- Main seal of a hand-pumped jack: holds oil under the piston while a 10 t load is up.
- Runs in a smooth steel bore of 46 mm, over 150 mm of travel.
- Its seat on the piston is 36 mm in diameter and 6.3 mm long. On the oil side a bead of 38.4 mm keeps it on; it has to be pushed over this.
- On the dry side it rests on a flat face that reaches from 36 mm almost to the bore.
- Pressure runs from nearly nothing, with the jack empty, to 59 MPa at rated load and 65 MPa at relief.
- Near full travel it crosses a 0.5 mm hole in the bore.
- Mineral oil, −20 to 40 °C.
- 50,000 a year.

The seal must hold both at almost no pressure and at 65 MPa, so it is a U-cup with its lips toward the oil. At rest, 0.4 mm of interference on each side seals it: the lips are 46.8 mm outside and 35.2 mm inside. Under load, the oil in the groove spreads them harder.

I mould it in TPU, which is tough enough to cross the small hole and still stretches by the 9% needed to pass the bead.

It is 6 mm high in a 6.3 mm seat, so it is not pinched endways. The groove takes the oil-side half of that height, 3 mm, and leaves a solid 3 mm heel to carry the pressure. The lips are 1.5 mm thick at their edges and thicken toward the heel, which keeps them flexible and lets the mould's core draw out. The outside tapers to 45.8 mm at the end of the heel, 0.1 mm clear of the bore on each side, so the cup presses hardest at the lip and not at all at its back edge when the jack is empty.

The part in FreeCAD (millimetres):

```python
"""Cup."""

import FreeCAD as App
import Part
from FreeCAD import Vector

BORE = 46
CUP_ID = 36
CUP_H = 6
CUP_LIP = 0.4


def turned(*outline):
    """A solid of revolution about z through the points (diameter, z)."""
    points = [Vector(d / 2, 0, z) for d, z in outline]
    profile = Part.Face(Part.makePolygon(points + points[:1]))
    return profile.revolve(Vector(0, 0, 0), Vector(0, 0, 1), 360)


CUP_GROOVE = [(CUP_ID + 2.2, 0), (CUP_ID + 4, CUP_H / 2), (BORE - 4, CUP_H / 2), (BORE - 2.2, 0)]

result = turned((CUP_ID - 2 * CUP_LIP, 0), *CUP_GROOVE, (BORE + 2 * CUP_LIP, 0), (BORE - 0.2, CUP_H), (CUP_ID + 0.2, CUP_H))
Part.show(result)
```
